- Upper centre plate of a 1.5 kg quadcopter; it ties four arms together at right angles. One needed.
- Datum: the craft's vertical axis.
- Each arm ends in two upright plates, 2 mm thick, centred 9.5 mm either side of the arm's line. Their tabs are 8 mm long, centred 20 and 37 mm out, and stand 2 mm up. A relief of 0.85 mm radius at each end of a tab's root leaves only the upper 0.8 mm of that end flat.
- Below: four M3 posts at (±24, ±24).
- Above: five M3 posts at (±30, 0), (30, 15.5) and (−30, ±15.5), which carry battery and computer.
- Also above: soft pads for a circuit board, 20 mm wide, centred on each arm's line, whose outer ends lie 55 mm out.
- Two 4 mm battery leads rise 6 mm either side of the axis.
- Worst load: a knock on one arm's end pushes about 300 N along that arm into this plate.
- Dry, indoors; vibration at 117 to 175 Hz.

The plate is flat, stiff and needed once, so I rout it from glass laminate (FR4) without tooling. It is 2 mm thick, flush with the tabs, so the pads lie flat over them.

The knock spreads over four tabs: 300 / 4 = 75 N on a flat end face of 2 x 0.8 mm, or 47 MPa at most. The slot's reliefs meet across its end, so the tab pushes there on epoxy. A hard epoxy bears about 80 MPa in compression, and the laminate more.

The sixteen slots have 0.2 mm of play for epoxy. A round cutter can't make sharp corners, so each corner has a 0.85 mm radius relief and the square tabs seat fully.

The outline is an eight-sided plate, 92 mm across. Four tongues, 26 mm wide, run out to 55 mm, so that each pad is carried over its whole length. A 22 mm centre hole leaves 3 mm beside the battery leads. The nine post holes are 3.2 mm.

CAD program (build123d, mm):

```python
"""Hub top."""

import math
from build123d import *

PLATE = 2  # side plates and hub: black glass laminate
SLOT_PLAY = 0.2
RELIEF_R = 0.85  # the cutter's run-out in the corners of tabs and slots
M3_CLEAR = 3.2
ARM_W = 21
HUB_TABS, HUB_TAB_L = (20, 37), 8
HUB_REACH = 46
HUB_LOBE = 26
HUB_TONGUE = 55
HUB_HOLE = 22
HUB_POST_XY = 24
DECK_POST_X, DECK_POST_Y = 30, 15.5
BRIGHT_POSTS = [(-DECK_POST_X, 0), (DECK_POST_X, 0), (DECK_POST_X, DECK_POST_Y)]
BLACK_POSTS = [(-DECK_POST_X, side * DECK_POST_Y) for side in (-1, 1)]
DECK_POSTS = BRIGHT_POSTS + BLACK_POSTS


def mortise(length, thickness):
    """A slot for a plate's tab, with a relief in each corner."""
    length, width, inset = length + SLOT_PLAY, thickness + SLOT_PLAY, RELIEF_R * math.sqrt(2)
    with BuildSketch() as slot:
        Rectangle(length, width)
        with GridLocations(length - inset, width - inset, 2, 2):
            Circle(RELIEF_R)
    return slot.sketch


tongue = HUB_TONGUE
post_hole = M3_CLEAR

with BuildPart() as plate:
    with BuildSketch() as outline:
        corners = [Vector(HUB_REACH, side * HUB_LOBE / 2).rotate(Axis.Z, a) for a in range(0, 360, 90) for side in (-1, 1)]
        Polygon(*[(c.X, c.Y) for c in corners], align=None)
        if tongue:
            Rectangle(2 * tongue, HUB_LOBE)
            Rectangle(HUB_LOBE, 2 * tongue)
        fillet(outline.vertices(), 3)
        with PolarLocations(0, 4):
            with Locations(*[(x, side * (ARM_W - PLATE) / 2) for x in HUB_TABS for side in (-1, 1)]):
                add(mortise(HUB_TAB_L, PLATE), mode=Mode.SUBTRACT)
    extrude(amount=PLATE)
    with Locations((0, 0, PLATE)):
        Hole(HUB_HOLE / 2)
        with GridLocations(2 * HUB_POST_XY, 2 * HUB_POST_XY, 2, 2):
            Hole(M3_CLEAR / 2)
        with Locations(*DECK_POSTS):
            Hole(post_hole / 2)

result = plate.part
```
